- Opens and shuts the lock on a telescoping leg. The same part serves the upper and lower locks.
- Datum: the axis of its pin, which is 3 mm across, 28 mm long and parallel to the leg. Three ridges on the pin's middle third measure 3.2 mm across. The pin turns in the lock body and must be fast in this part.
- The pin's two supports leave a gap of 19.4 mm and are 28 mm over their outsides.
- It pushes a flat acetal cap toward the leg: cap face 6.2 to 6.3 mm from the axis when shut, 4.5 mm or less when open.
- The cap pushes back with about 400 N when shut. The lever must stay shut by itself.
- Shut, it rests on a curved face of radius 19 mm centred 25.5 mm from the axis, or 17 and 23.5 mm on the lower lock.
- It opens 85 to 88°.
- Finger push: 40 N as the aim. Wet hands.
- 300,000 a year.

A round cam is enough for this travel. Its radius is 3.7 mm and its centre lies 2.6 mm off the pin, so it reaches about 6.25 mm when shut and 4.4 mm when open. Shut, it has turned at least 10° past its highest point. That gives up under 0.1 mm, and the cap's own push then holds the lever closed.

The cam is 19 mm wide, to fill the gap between the supports. The paddle widens to 28 mm to cover them, and curves round the leg at a radius of 23 mm. Its tip is about 26 mm from the pin, but wet fingers push square to the curve, and that push has an arm of only 17.5 mm at the tip and 15.7 mm at the middle of the five finger ribs. Shutting takes about 830 N mm, so I estimate 47 N and 53 N: as drawn, the lever misses the 40 N aim by 7 to 13 N. Before it is made, the paddle must run on straight for 8 mm past this tip, with the ribs there. A push at the middle of that stretch has an arm of 21.5 mm and takes 39 N; tight locks may still exceed 40 N, which needs a test.

A small bump under the paddle meets the lock body, so the shut position doesn't depend on the thin tip.

PA6-GF30 is moulded along the pin's direction. A straight core leaves a 2.97 mm hole, and the pin's ridges bite into it and hold the pin fast.

The part in CadQuery (millimetres):

```python
"""Lever."""

from math import atan2, cos, degrees, hypot, radians, sin, sqrt
import cadquery as cq

WALL = 2.5
DRAFT = 0.6
LEVER_W = 28
CAM_W = 19
PIN_SEAT = 2.97
CAM_R, CAM_THROW, PAST_CENTRE, SWING = 3.7, 2.6, 10, 85  # lifts 1.9
PADDLE_R, PADDLE_AT = 23, (-17.6, 2.5)  # the lever's back, and its centre from the pin
HEEL_ANGLE, NOTCH_ANGLE, TIP_ANGLE, TIP_CORNER = 6, -25, -88, 3
GRIP_RIBS, GRIP_RIB_FROM, GRIP_RIB_STEP, GRIP_RIB_L = 5, -79, 4.3, 21
BUMP_AT, BUMP_R = (-13.2, -15.8), 1  # stops the shut lever on the body
BUMP_TILT = -75
INNER_R = PADDLE_R - WALL


def polar(r, angle, centre=(0, 0)):
    return (centre[0] + r * cos(radians(angle)), centre[1] + r * sin(radians(angle)))


HEEL = polar(PADDLE_R, HEEL_ANGLE, PADDLE_AT)


def arc(r, start, end, centre):
    """An arc, anticlockwise from start to end."""
    return cq.Edge.makeCircle(r, cq.Vector(*centre), cq.Vector(0, 0, 1), start, end)


def line(p, q):
    return cq.Edge.makeLine(cq.Vector(*p), cq.Vector(*q))


def inner_angle(p, q):
    """The angle on the paddle's inner face where the line from p towards q meets it."""
    length = hypot(q[0] - p[0], q[1] - p[1])
    ux, uy = (q[0] - p[0]) / length, (q[1] - p[1]) / length
    x, y = p[0] - PADDLE_AT[0], p[1] - PADDLE_AT[1]
    along = x * ux + y * uy
    t = -along + sqrt(along**2 - x**2 - y**2 + INNER_R**2)
    return degrees(atan2(y + t * uy, x + t * ux))


def drafted(edges, height):
    """The closed outline, extruded with draft."""
    outline = cq.Wire.assembleEdges(edges)
    return cq.Workplane("XY").add(outline).toPending().extrude(height, taper=DRAFT)


def paddle(start):
    """The lever's curved back, from that angle to its tip."""
    return [
        arc(PADDLE_R, TIP_ANGLE, start, PADDLE_AT),
        line(polar(PADDLE_R, start, PADDLE_AT), polar(INNER_R, start, PADDLE_AT)),
        arc(INNER_R, TIP_ANGLE, start, PADDLE_AT),
        line(polar(INNER_R, TIP_ANGLE, PADDLE_AT), polar(PADDLE_R, TIP_ANGLE, PADDLE_AT)),
    ]


cam = polar(CAM_THROW, 180 - PAST_CENTRE)
cam_top = polar(CAM_R, 180 - SWING, cam)
cam_bottom = polar(CAM_R, -90, cam)
web_angle = inner_angle(cam_bottom, polar(PADDLE_R - 1, NOTCH_ANGLE, PADDLE_AT))

# the bump's two sides, from its round end to the paddle
bump_right = polar(BUMP_R, BUMP_TILT + 90, BUMP_AT)
bump_left = polar(BUMP_R, BUMP_TILT + 270, BUMP_AT)
right_angle = inner_angle(bump_right, polar(2.4, BUMP_TILT, bump_right))
left_angle = inner_angle(bump_left, polar(2.4, BUMP_TILT, bump_left))

lever = drafted(
    [
        arc(PADDLE_R, TIP_ANGLE, HEEL_ANGLE, PADDLE_AT),
        line(HEEL, cam_top),
        arc(CAM_R, 180 - SWING, 270, cam),
        line(cam_bottom, polar(INNER_R, web_angle, PADDLE_AT)),
        arc(INNER_R, right_angle, web_angle, PADDLE_AT),
        line(polar(INNER_R, right_angle, PADDLE_AT), bump_right),
        arc(BUMP_R, BUMP_TILT + 90, BUMP_TILT + 270, BUMP_AT),
        line(bump_left, polar(INNER_R, left_angle, PADDLE_AT)),
        arc(INNER_R, TIP_ANGLE, left_angle, PADDLE_AT),
        line(polar(INNER_R, TIP_ANGLE, PADDLE_AT), polar(PADDLE_R, TIP_ANGLE, PADDLE_AT)),
    ],
    CAM_W / 2,
)

wing = drafted(paddle(NOTCH_ANGLE), LEVER_W / 2).edges(">Z").edges("<X").fillet(TIP_CORNER)

rib = cq.Solid.makeCone(0.6, 0.48, GRIP_RIB_L / 2)
ribs = (
    cq.Workplane("XY")
    .pushPoints([polar(PADDLE_R - 0.15, GRIP_RIB_FROM + k * GRIP_RIB_STEP, PADDLE_AT) for k in range(GRIP_RIBS)])
    .eachpoint(lambda loc: rib.moved(loc))
)

lever = (
    lever.union(wing)
    .union(ribs)
    .cut(cq.Workplane("XY").circle(PIN_SEAT / 2).extrude(CAM_W))
    .mirror("XY", union=True)
)

result = lever
```
